- In a class H14 filter panel the pleats' ends are open along the two long sides. This seal closes them and holds the pack in its frame.
- Datum: the outer face of the frame rail's back, with the rail lying on it as a trough.
- The trough is 1167 mm long and 66 mm wide inside, its floor 1.5 mm up and its rims 18 mm high. Two ribs along its sides end 5.4 mm up.
- The glass-fibre pack is 50 mm thick, stands in the middle and starts 4 mm up. A steel mesh along each rim starts 6 mm up.
- At the corners, 2 mm keys lie on the floor.
- No air may pass between pack and rail. A filter due for a change bears 192 Pa over 0.606 m², or 116 N.
- It borders on the cleanroom side and may not shed. 5 to 40 °C.
- 3,000 a year.

Hundreds of open paper folds can't be sealed by a gasket. A liquid runs into each of them, so the seal is polyurethane, metered into the trough and left to cure round the pack. It bonds to paper and rail; that it sheds nothing once cured is to be tested by a particle scan.

The one size to choose is the level: 8 mm above the rail's outer face, or 6.5 mm of resin over the floor. The pleats' ends then stand 4 mm deep, with 2.5 mm of resin beneath them, and 0.5 mm over the corner keys. The meshes are held 2 mm deep, and the resin closes 2.6 mm over the ribs, which lock it in the rail.

More resin would only cost weight and filter paper. The surface stays 10 mm below the rims' edges, so it takes nothing from the open face.

The load is small. If the two long sides carry all 116 N, each bonded strip sees 58 N over 2 x 4 x 1162 mm², less than 0.01 MPa.

The part in FreeCAD (millimetres):

```python
"""Long potting, drawn with the filter lying flat: the trough's up is +Y, and the rail's outer face lies at Y = 0."""

import FreeCAD as App
import Part
from FreeCAD import Vector

FILTER_L, FILTER_W, FILTER_H = 1170, 570, 69
RAIL_WALL, RAIL_RIM, RAIL_RIB = 1.5, 18, 3
KEY_LEG, KEY_T, KEY_PLAY = 40, 2, 0.4
KEY_H = FILTER_H - 2 * RAIL_WALL - KEY_PLAY
PACK_L, PACK_W, PACK_H, MESH_L, MESH_W, MESH_T = 1162, 562, 50, 1158, 558, 0.6
POT_LONG = 8
PLEATS = 145
PAPER = 1
KEY_X = FILTER_L / 2 - RAIL_WALL
Z_AXIS = Vector(0, 0, 1)


def prism(points, direction):
    return Part.Face(Part.makePolygon(points + points[:1])).extrude(direction)


def rail_outline():
    """The frame's extrusion: a channel with two ribs that hold the corner keys"""
    w, rib = RAIL_WALL, RAIL_WALL + KEY_T + KEY_PLAY
    half = [(0, 0), (RAIL_RIM, 0), (RAIL_RIM, w), (rib + w, w), (rib + w, w + RAIL_RIB), (rib, w + RAIL_RIB), (rib, w), (w, w)]
    return half + [(y, FILTER_H - z) for y, z in reversed(half)]


def mitred_rail(length):
    rail = prism([Vector(-length / 2, y, z) for y, z in rail_outline()], Vector(length, 0, 0))
    mitre = prism([Vector(-length / 2, 0, 0), Vector(length / 2, 0, 0),
                   Vector(length / 2 - RAIL_RIM, RAIL_RIM, 0), Vector(-length / 2 + RAIL_RIM, RAIL_RIM, 0)],
                  Vector(0, 0, FILTER_H))
    return rail.common(mitre)


def make_long_rail():
    return mitred_rail(FILTER_L)


def make_short_rail():
    return mitred_rail(FILTER_W)


def make_corner_key():
    key = Part.makeBox(KEY_LEG, KEY_T, KEY_H).fuse(Part.makeBox(KEY_T, KEY_LEG, KEY_H))
    return key.removeSplitter()


def make_media_pack():
    fold = (PACK_L - PAPER) / (2 * PLEATS)
    zigzag = [(i * fold - PACK_L / 2, PACK_H * (i % 2)) for i in range(2 * PLEATS + 1)]
    y = -PACK_W / 2
    lower = [Vector(x + PAPER / 2, y, z * 0.8) for x, z in zigzag]
    upper = [Vector(x + PAPER / 2, y, z * 0.8 + PACK_H * 0.2) for x, z in reversed(zigzag)]
    pack = prism(lower + upper, Vector(0, PACK_W, 0))
    ends = [Part.makeBox(PAPER, PACK_W, PACK_H, Vector(x, y, 0)) for x in (-PACK_L / 2, PACK_L / 2 - PAPER)]
    return pack.multiFuse(ends).removeSplitter()


length = 2 * KEY_X
level = POT_LONG

resin = Part.makeBox(length, level - RAIL_WALL, FILTER_H - 2 * RAIL_WALL, Vector(-KEY_X, RAIL_WALL, RAIL_WALL))

# The long side's outer bottom edge lies on the X axis, the filter's middle at Y = FILTER_W / 2
short_rail = make_short_rail()
short_rails = [short_rail.rotated(Vector(), Z_AXIS, angle).translated(Vector(x, FILTER_W / 2, 0))
               for x, angle in ((FILTER_L / 2, 90), (-FILTER_L / 2, -90))]

key = make_corner_key()
keys = [key.rotated(Vector(), Z_AXIS, angle).translated(Vector(x, RAIL_WALL, RAIL_WALL))
        for x, angle in ((-KEY_X, 0), (KEY_X, 90))]

meshes = [Part.makeBox(MESH_L, MESH_W, MESH_T, Vector(-MESH_L / 2, (FILTER_W - MESH_W) / 2, z))
          for z in (RAIL_WALL, FILTER_H - RAIL_WALL - MESH_T)]

pack = make_media_pack().translated(Vector(0, FILTER_W / 2, (FILTER_H - PACK_H) / 2))

for piece in [make_long_rail()] + short_rails + keys + meshes + [pack]:
    resin = resin.cut(piece)

result = resin.removeSplitter()
Part.show(result)
```
